The paint cup of a spray gun screws on by hand, and a seal has to close the joint between the cup's brass connector and the gun's steel inlet. With the connector's flat floor as datum, there is a 9 mm outlet in the floor, a recess 15.5 mm across reaches down to 1.3 mm, below that the bore is 14.5 mm, and the inlet's flat rim, 10.5 mm inside and 14 mm outside, arrives at 4 mm, sometimes with a strainer's 10.3 mm flange lying flush in it. The seal must stay in the cup when it is unscrewed, go in by hand past the thread, stand paint and thinner, and be cheap enough to sell as a spare; the guns alone take 8,000 a year.

Rubber would swell in thinner, so I take HDPE, which also moulds cheaply and is soft enough to bed on a turned rim.

The ring is 4 mm thick, to fill the space between floor and rim, and hand tightening squeezes it. Its hole is 9 mm, in line with the outlet. At the lower face it is 9.1 mm, so it overlaps the strainer's flange by 0.6 mm all round and holds that down as well.

To stay in the cup it has a lip, 15.2 mm across, near the top. That is 0.35 mm a side more than the 14.5 mm bore, so it snaps into the recess. Above the lip the ring tapers to 14 mm, which leads it in past the thread. Below, it is 14.3 mm narrowing to 14.2 mm, free in the bore and with a little draft for the mould.

The part in OpenSCAD (millimetres):

```openscad
/*
Cup gasket. Seals on the paint inlet's rim, with or without the strainer; its lip snaps into the connector's recess. z = 0 is the connector's floor.
*/

$fn = 96;

BOSS_TOP = 27.5;
CUP_M = [16, 1.5];  // the common cup thread M16 x 1.5
PAINT_COLLAR = 8;
PAINT_NIPPLE = 10.5;
CONNECTOR_AT = 36;
CONNECTOR_DEPTH = 14;
OUTLET_D = 9;
RECESS_W = 1.3;
GASKET_LIP = 15.2;
NIPPLE_TOP = BOSS_TOP + PAINT_COLLAR + PAINT_NIPPLE;

// The tap drill.
function core(thread) = round((thread[0] - thread[1] - 0.01) * 10) / 10;

d = core(CUP_M) - 0.2;
foot = NIPPLE_TOP - CONNECTOR_AT - CONNECTOR_DEPTH;
lip = 0.05 - RECESS_W;

module gasket() {
    rotate_extrude()
        polygon([
            [OUTLET_D / 2, 0],
            [(d - 0.3) / 2, 0],
            [GASKET_LIP / 2, lip + 0.3],
            [GASKET_LIP / 2, lip],
            [d / 2, lip],
            [(d - 0.1) / 2, foot],
            [(OUTLET_D + 0.1) / 2, foot],
        ]);
}

gasket();
```
